- In a toy chameleon, this piece lets a small crank rock the toothed sector that shoots the tongue.
- **Pins:** both nylon, 3 mm across, 32.8 mm apart. One circles at 4.3 mm radius at 82 rpm; the other rocks through 108 degrees at 5.3 mm radius.
- **Depth:** from 1.45 mm (the faces behind) to 4.8 mm (a fixed plate). The pins end at 4.65.
- **Obstacle:** a fixed round boss, 4.2 mm across, on the sector's axis. The line between the pins passes below it, as near as 3.1 mm to its centre.
- **Load:** 29 N in compression, when someone pushes the extended tongue.
- Play matters: what is lost at the pins is lost several times over at the tongue.
- Quantity: 100,000 a year.

A straight bar between the pins would strike the boss: with a half-width of 1.3 mm, its edge would pass 1.8 mm from a centre whose boss has a radius of 2.1. So the bar lies 0.8 mm below the line of the pins, and clears the boss by about 0.5 mm.

- Acetal runs well on the nylon pins. The outline is the same at every depth, so the mould is a plain one.
- The bar is 2.6 mm wide and 2.95 mm thick, which fills the depth and leaves 0.25 mm to the plate.
- The offset adds bending. At 29 N, it gives 29 × 0.8 / 3.3 = 7 MPa, plus 4 MPa of compression.
- The eyes are 5.8 mm across, with 3.18 mm bores. That is as little play as a moulded pin allows here, because it shortens the tongue's stroke.
- The gate is on the end of an eye, away from the running faces.

The part in CadQuery (millimetres):

```python
"""Rod. From the sector's pin, at the origin, to the tongue gear's. Its bar lies low, to pass under the sector's axle."""

import math
import cadquery as cq

PIN_RUN = 0.15
CRANK = (63.4, 48.3)
TONGUE_Z = 35.7
STEM_T = 6.1
RACK_MODULE = 1
MODULE = 0.5
CRANK_TEETH = 36
TRAIN_ANGLE = 35  # from the crank shaft up to the tongue gear
PLATE_BACK = 4.8
SECTOR_X = 45.2
SECTOR_R = 18
SECTOR_SWING = 108
TONGUE_THROW, ROD_PIN_D, ROD_EYE_D, ROD_BACK, ROD_W, ROD_DROP = 4.3, 3, 5.8, 1.6, 2.6, 0.8


def polar(centre, radius, angle):
    return centre[0] + radius * math.cos(math.radians(angle)), centre[1] + radius * math.sin(math.radians(angle))


def heading(a, b):
    return math.degrees(math.atan2(b[1] - a[1], b[0] - a[0]))


def slope(angle):
    return math.tan(math.radians(angle))


TONGUE_GEAR = polar(CRANK, MODULE * CRANK_TEETH, TRAIN_ANGLE)
SECTOR = (SECTOR_X, TONGUE_Z + STEM_T - RACK_MODULE + SECTOR_R)
ROCKER_R = TONGUE_THROW / math.sin(math.radians(SECTOR_SWING / 2))
ROCKER_LEAN = math.degrees(math.asin(TONGUE_THROW / slope(SECTOR_SWING / 2) / math.dist(SECTOR, TONGUE_GEAR)))  # of the rod, at both dead centres
ROCKER_ANGLE = heading(SECTOR, TONGUE_GEAR) + ROCKER_LEAN - 90 - SECTOR_SWING / 2
ROCKER_PIN = polar(SECTOR, ROCKER_R, ROCKER_ANGLE)
TONGUE_GEAR_ANGLE = heading(TONGUE_GEAR, ROCKER_PIN)
TONGUE_PIN = polar(TONGUE_GEAR, TONGUE_THROW, TONGUE_GEAR_ANGLE)
ROD_L = math.dist(ROCKER_PIN, TONGUE_PIN)

eyes, face = [(0, 0), (ROD_L, 0)], PLATE_BACK - 0.25
rod = (
    cq.Workplane("XY", origin=(0, 0, ROD_BACK))
    .moveTo(ROD_L / 2, -ROD_DROP)
    .rect(ROD_L, ROD_W)
    .extrude(face - ROD_BACK)
    .pushPoints(eyes)
    .circle(ROD_EYE_D / 2)
    .extrude(face - ROD_BACK)
    .pushPoints(eyes)
    .circle((ROD_PIN_D + PIN_RUN + 0.03) / 2)
    .cutBlind(face - ROD_BACK)
)

result = rod
```
